This bracket carries a gimbal's swinging handle from a rail on the gimbal's side. The rail is upright, 21.2 mm wide, with 45° flanks; its centre line and outer face are the datum. A loose jaw grips the front flank, drawn by an M4 screw from the front, and a 3 mm pin must drop into the rail's cross groove 7.5 mm below that screw. The handle pivots on an M4 screw 96.5 mm behind the rail and 24 mm below the clamp screw. It meets the bracket with 36 face teeth at radii from 12.1 to 13.4 mm, on a plane 21.3 mm inboard of the rail's face. The handle's own face stands 1 mm further inboard, and its teeth must mesh where it leans 33.5° to the rear. The load is 32 N at the pivot plus 2.9 N m about it. An ISO 518 shoe and a 1/4-20 thread are wanted too. Quantity: 200,000 yearly.

The arm must crank inboard and carry teeth, a shoe and a clamp. Milling all that from solid is slow at this volume, so it is die-cast in A380. Only the rail's dovetail is milled, and the holes are drilled and tapped.

- A fixed 45° lip takes the rear flank; the loose jaw closes the front.
- The arm is a 6 mm plate, which also gives the 1/4-20 thread its length. A window saves mass. Beside it, 4.7 N m acts on two bars 18 mm apart: 260 N in 26 mm², or 10 MPa. Shear roughly doubles that, still low for A380; the crank adds twist, which is to be tested.
- The 36 teeth are cast into the pivot disc and stand 0.9 mm high. They hold the handle by shape, where friction would slip.
- A boss stands 0.5 mm proud inside the teeth to lengthen the M4 thread. Even so, only 0.8 mm of floor remains under the hole.
- The shoe opens upwards, in line with the rail, and is formed by a slide.

The model, in CadQuery:

```python
"""Handle bracket. x runs to the rear, y inboard and z up; the rail's centre line is at x = 10.5, its outer face at y = -26.8 and the clamp screw at z = 176."""

import math
import cadquery as cq

DRAFT = 1.0
FINE_DRAFT = 0.6
UNC, UNC_DRILL = 6.35, 5.1  # 1/4-20 UNC, ISO 1222 tripod thread
M4, M4_DRILL = 4, 3.3
RAIL_X = 10.5
RAIL_TOP = -26.8
RAIL_W = 21.2
RAIL_PIN = (4, 168.5)
HANDLE_AT = (107, 5, 152)
HANDLE_LEAN = 33.5
HANDLE_NECK = 9.5
HANDLE_R = 15
BRACKET_Y, BRACKET_T, BRACKET_FRONT, BRACKET_HOLE, RAIL_CLAMP = -36.5, 6, -6.8, (61.5, 163.5), (-30, 176)
ROSETTE_TEETH, ROSETTE_R, ROSETTE_H = 36, (12.1, 13.4), 0.9  # face teeth between bracket and handle
SHOE_MOUTH, SHOE_L, SHOE_GAP = (19.1, 2.45), 18, 12.6  # ISO 518 accessory shoe: its draft leaves 18.7 x 2.07 at the stop


def outline(*points):
    """A polygon, counter-clockwise through (u, v) or (u, v, corner radius)."""
    spots = [cq.Vector(p[0], p[1]) for p in points]
    corners = []
    for i, p in enumerate(points):
        a = (spots[i] - spots[i - 1]).normalized()
        b = (spots[(i + 1) % len(spots)] - spots[i]).normalized()
        r = p[2] if len(p) > 2 else 0
        half = a.getAngle(b) / 2
        run = r * math.tan(half)
        middle = spots[i] + (b - a).normalized() * (r / math.cos(half) - r) if r else None
        corners.append((spots[i] - a * run, middle, spots[i] + b * run))
    edges = []
    for (start, middle, end), following in zip(corners, corners[1:] + corners[:1]):
        if middle is not None:
            edges.append(cq.Edge.makeThreePointArc(start, middle, end))
        edges.append(cq.Edge.makeLine(end, following[0]))
    return cq.Sketch().face(cq.Wire.assembleEdges(edges))


def rect(u0, u1, v0, v1, r):
    return outline((u0, v0, r), (u1, v0, r), (u1, v1, r), (u0, v1, r))


def xz(y):
    """A workplane at y with local axes (x, z), facing -y."""
    return cq.Workplane("XZ", origin=(0, y, 0))


def drill(at, along, d, depth, wide_d, deep, countersink=0):
    """A drilled hole, tapped or reamed to wide_d as far as deep, with an optional countersink."""
    r, wide, mouth = d / 2, wide_d / 2, countersink / 2
    profile = [(0, -0.5)]
    profile += [(mouth, -0.5), (mouth, 0), (wide, mouth - wide)] if mouth else [(wide, -0.5)]
    profile += [(wide, deep), (r, deep)]
    if deep < depth:
        profile.append((r, depth))
    profile.append((0, depth + 0.6 * r))
    tool = cq.Workplane("XZ").polyline(profile).close().revolve(360, (0, 0, 0), (0, 1, 0))
    return cq.Workplane(obj=tool.val().moved(cq.Location(cq.Plane(origin=at, normal=along))))


DISC_Y, DISC_T = HANDLE_AT[1] - HANDLE_NECK - 1, 8.5
PIVOT_BOSS_Y, PIVOT_BOSS_D = DISC_Y + 0.5, 8.8  # stands proud of the disc, so that a floor stays under the pivot's thread
BRACKET_OUTER = [(BRACKET_FRONT, BRACKET_Y), (76.5, BRACKET_Y), (91, DISC_Y - DISC_T), (130, DISC_Y - DISC_T)]
BRACKET_HOLES = [
    drill((BRACKET_FRONT, *RAIL_CLAMP), (1, 0, 0), M4_DRILL, 11.4, M4, 10.3),
    drill((BRACKET_HOLE[0], BRACKET_Y + 0.6, BRACKET_HOLE[1]), (0, 1, 0), UNC_DRILL, BRACKET_T + 4, UNC, BRACKET_T + 2, countersink=8),
    drill((HANDLE_AT[0], PIVOT_BOSS_Y, HANDLE_AT[2]), (0, -1, 0), M4_DRILL, 7.2, M4, 6.1),
    drill((RAIL_PIN[0], RAIL_TOP, RAIL_PIN[1]), (0, -1, 0), 2.8, 7.1, 2.98, 7.1),
]
RAIL_LIP = (RAIL_X + RAIL_W / 2 + 1.8, 4.6)  # foot and height of the fixed 45 degree lip
SHOE_X, BRACKET_TOP = 11, 191
SHOE_Z = BRACKET_TOP - SHOE_L


def rosette(y):
    """Teeth with 30 degree flanks on a face at y, round the y axis; they mesh half way across the gap."""
    def section(h):
        share = math.pi / 2 / ROSETTE_TEETH + (math.tan(math.radians(30)) * (0.5 - h) - 0.04) / ROSETTE_R[1]
        r0, r1 = ROSETTE_R[0] + 0.1 * h, ROSETTE_R[1] - 0.1 * h
        corners = ((r0, -1), (r1, -1), (r1, 1), (r0, 1))
        return cq.Wire.makePolygon([cq.Vector(r, y + h, s * r * share) for r, s in corners], close=True)

    tooth = cq.Solid.makeLoft([section(0), section(ROSETTE_H)], True)
    first = HANDLE_LEAN + 180 / ROSETTE_TEETH
    return cq.Workplane("XY").newObject([
        tooth.rotate(cq.Vector(0, 0, 0), cq.Vector(0, 1, 0), first + 360 * k / ROSETTE_TEETH)
        for k in range(ROSETTE_TEETH)
    ])


x, _, z = HANDLE_AT
inner, (foot, high) = BRACKET_Y + BRACKET_T, RAIL_LIP

side = (
    outline(
        (BRACKET_FRONT - 1, 161, 6), (35, 160, 30), (73, 150, 20), (x - 6, z - 13), (x + 4, z + 13),
        (76, 171, 10), (55, 177, 20), (26, BRACKET_TOP, 6), (BRACKET_FRONT - 1, BRACKET_TOP, 9),
    )
    .push([(x, z)])
    .circle(HANDLE_R + 0.4)
    .clean()
)
plan = outline(
    *BRACKET_OUTER, (130, DISC_Y), (89, DISC_Y), (72.5, inner, 3), (foot + 2.8, inner),
    (foot + 2.3, RAIL_TOP + high), (foot - high, RAIL_TOP + high), (foot, RAIL_TOP), (BRACKET_FRONT + 0.1, RAIL_TOP),
)
bracket = (
    cq.Workplane("XZ")
    .placeSketch(side)
    .extrude(DISC_Y - BRACKET_Y, taper=DRAFT)
    .mirror("XZ")
    .translate((0, BRACKET_Y, 0))
    .intersect(cq.Workplane("XY", origin=(0, 0, 130)).placeSketch(plan).extrude(70))
)

window = outline((26, 166, 2), (50, 160.5, 3), (52, 172.8, 3), (26, 184.5, 2))
bracket = bracket.cut(xz(inner + 1).placeSketch(window).extrude(BRACKET_T + 1, taper=DRAFT))

# accessory shoe
gap = rect(SHOE_X - SHOE_GAP / 2, SHOE_X + SHOE_GAP / 2, SHOE_Z, 195, 1)
shoe = cq.Workplane("XY", origin=(SHOE_X, BRACKET_Y + 2.6, BRACKET_TOP))
bracket = (
    bracket
    .cut(xz(BRACKET_Y).placeSketch(gap).extrude(-2))
    .cut(shoe.rect(*SHOE_MOUTH).extrude(-SHOE_L, taper=FINE_DRAFT))
    .cut(shoe.rect(*SHOE_MOUTH).extrude(1))
)

# core and pockets
core = rect(7.5, 23.5, BRACKET_Y + 2.2, RAIL_TOP - 2.2, 1.5)
core_plane = cq.Workplane("XY", origin=(0, 0, 159))
bracket = (
    bracket
    .cut(core_plane.placeSketch(core).extrude(SHOE_Z - 2 - 159, taper=2))
    .cut(core_plane.placeSketch(core).extrude(-1))
)
for pocket in (rect(-4.4, 0.8, 164, 172, 1), rect(-4.4, -0.4, 180, 185, 1)):
    bracket = bracket.cut(xz(RAIL_TOP + 1).placeSketch(pocket).extrude(RAIL_TOP + 1 - (BRACKET_Y + 2.5), taper=2))

# locating holes round the accessory thread
thread_face = xz(BRACKET_Y).center(*BRACKET_HOLE)
bracket = (
    bracket
    .cut(thread_face.circle(7.5).extrude(-0.6, taper=10))
    .cut(thread_face.polarArray(7.5, -14, 360, 4).circle(1.3).extrude(-2.5, taper=2))
)

# pivot boss and rosette
groove = (
    cq.Workplane("XY", origin=(x, 0, z))
    .polyline([(PIVOT_BOSS_D / 2, DISC_Y), (4.7, DISC_Y - 5.5), (11.7, DISC_Y - 5.5), (12, DISC_Y)])
    .close()
    .revolve(360, (0, 0, 0), (0, 1, 0))
)
bracket = (
    bracket
    .cut(groove)
    .union(xz(DISC_Y).center(x, z).circle(PIVOT_BOSS_D / 2).extrude(DISC_Y - PIVOT_BOSS_Y, taper=3))
    .union(rosette(DISC_Y).translate((x, 0, z)))
)

for hole in BRACKET_HOLES:
    bracket = bracket.cut(hole)

result = bracket
```
